Two of these, one left and one right, stand between the floor and the top deck of a shuttle launcher's head and tie its frame together. Given for the left one; the right-hand interfaces are mirrored. Datum: floor's top face on the pan axis, x forward, y left.

- Floor at z 0 and deck at z 220.1: M4 screws through both at x −116 and −62, y 63.
- Feed plate in front, rear face at x −46: M4 screws at y 63, z 110 and 200.
- Circuit board behind, on M3 posts at y 63, z 30 and 110, from a face at x −132.
- Leads and grommets fill the middle out to y 49; the housing begins at y 85.
- The head is lifted by its deck, from handle pivots at x 0: 95 N of pull, at worst all on one plate.
- 4,000 a year; mass counts, and so does the number of different pieces.

The plate needs a fixing face on all four edges, so I make it a tray: 1.9 mm 5052 aluminium, laser-cut, with four flanges 20 mm high bent outward. The web stands at y 50, clear of the leads, and the flanges end at y 70, well inside the housing.

One piece can serve both sides if it is the same above and below its middle, because turning it over makes it the other hand. So the front flange has nuts at z 20, 110 and 200, though only two are used in each place, and the rear flange likewise has three post holes.

M4 clinch nuts in the flanges let every screw go in from outside. The lifting pull acts at x 0, ahead of both deck screws, so the deck levers on the rear one and the front one takes 95 × 116 / 54 = 204 N, 11 mm from the web. Over some 25 mm of flange that bends the sheet to 149 MPa. In temper H32 this alloy is only sure to stand 160 MPa before it yields, so the flange holds a steady pull, but with a factor of only 1.07 when one plate takes it all, and a jerk at the handle would bend it. Shared by both plates, it is 75 MPa. So the sheet must go from the 1.9 mm drawn here to 2.5 mm: that brings the worst case down to 86 MPa, a factor of 1.9, for a third more mass.

Two windows, 46 by 70 mm, take metal out of the web.

The model, in CadQuery:

```python
"""Side plate, as it stands on the left. A tray that is the same above and below its middle, so that it serves both sides.

x and y are the head's; z is measured from the plate's middle, 110.05 mm above the floor.
"""

import cadquery as cq

SHEET = 1.9
PLATE = 3.04
CLINCH = {3: (4.2, 6.3, 1.5), 4: (5.4, 7.9, 2), 5: (6.4, 8.7, 2)}  # self-clinching nuts: hole, body, its height
DECK_Z = 222
SIDE_Y, SIDE_X, SIDE_FLANGE, SIDE_SCREW_Y, SIDE_SCREWS_X = 50, -132, 20, 63, (-116, -62)
SIDE_H = DECK_Z - SHEET
SIDE_FRONT_Z, SIDE_REAR_Z = (20, SIDE_H / 2, SIDE_H - 20), (30, SIDE_H / 2, SIDE_H - 30)
BOARD_POST_D = 4.2
FEED_X = -43


def flange(plane, corner, length, t, radius, height, root=2):
    """A bend with a plain leg, height over all. corner is the middle of its outer corner; root is flat on the plate."""
    reach = radius + t
    return (
        cq.Workplane(plane, origin=corner)
        .moveTo(reach + root, 0)
        .lineTo(reach, 0)
        .tangentArcPoint((0, reach), relative=False)
        .lineTo(0, height)
        .lineTo(t, height)
        .lineTo(t, reach)
        .tangentArcPoint((reach, t), relative=False)
        .lineTo(reach + root, t)
        .close()
        .extrude(length / 2, both=True)
    )


SIDE_FRONT = FEED_X - PLATE

inset, half = 2 * SHEET + 2, SIDE_H / 2
width, middle = SIDE_FRONT - SIDE_X, (SIDE_X + SIDE_FRONT) / 2

windows = (
    cq.Workplane("XZ", origin=(middle, SIDE_Y, 0))
    .rarray(1, half - 10, 1, 2)
    .rect(46, 70)
    .extrude(-SHEET)
    .edges("|Y")
    .fillet(10)
)
plate = (
    cq.Workplane("XZ", origin=(middle, SIDE_Y, 0))
    .rect(width - 2 * inset, SIDE_H - 2 * inset)
    .extrude(-SHEET)
    .cut(windows)
)

bottom = flange("ZY", (middle, SIDE_Y, -half), width - 2 * (inset + 1), SHEET, SHEET, SIDE_FLANGE)
bottom = bottom.faces(">Y").edges("|Z").fillet(2)
rear = flange("XY", (SIDE_X, SIDE_Y, 0), SIDE_H - 2 * (inset + 1), SHEET, SHEET, SIDE_FLANGE)
rear = rear.faces(">Y").edges("|X").fillet(2)
plate = (
    plate.union(bottom)
    .union(bottom.mirror("XY"))
    .union(rear)
    .union(rear.mirror("YZ", (middle, 0, 0)))
)

# Holes for self-clinching nuts, above and below, then in front
deck_holes = (
    cq.Workplane("XY")
    .pushPoints([(x, SIDE_SCREW_Y) for x in SIDE_SCREWS_X])
    .circle(CLINCH[4][0] / 2)
    .extrude(half + 1, both=True)
)
front_holes = (
    cq.Workplane("YZ", origin=(SIDE_FRONT, 0, 0))
    .pushPoints([(SIDE_SCREW_Y, z - half) for z in SIDE_FRONT_Z])
    .circle(CLINCH[4][0] / 2)
    .extrude(-2 * SHEET)
)
# Holes for the board posts
rear_holes = (
    cq.Workplane("YZ", origin=(SIDE_X, 0, 0))
    .pushPoints([(SIDE_SCREW_Y, z - half) for z in SIDE_REAR_Z])
    .circle(BOARD_POST_D / 2)
    .extrude(2 * SHEET)
)

result = plate.cut(deck_holes).cut(front_holes).cut(rear_holes)
```
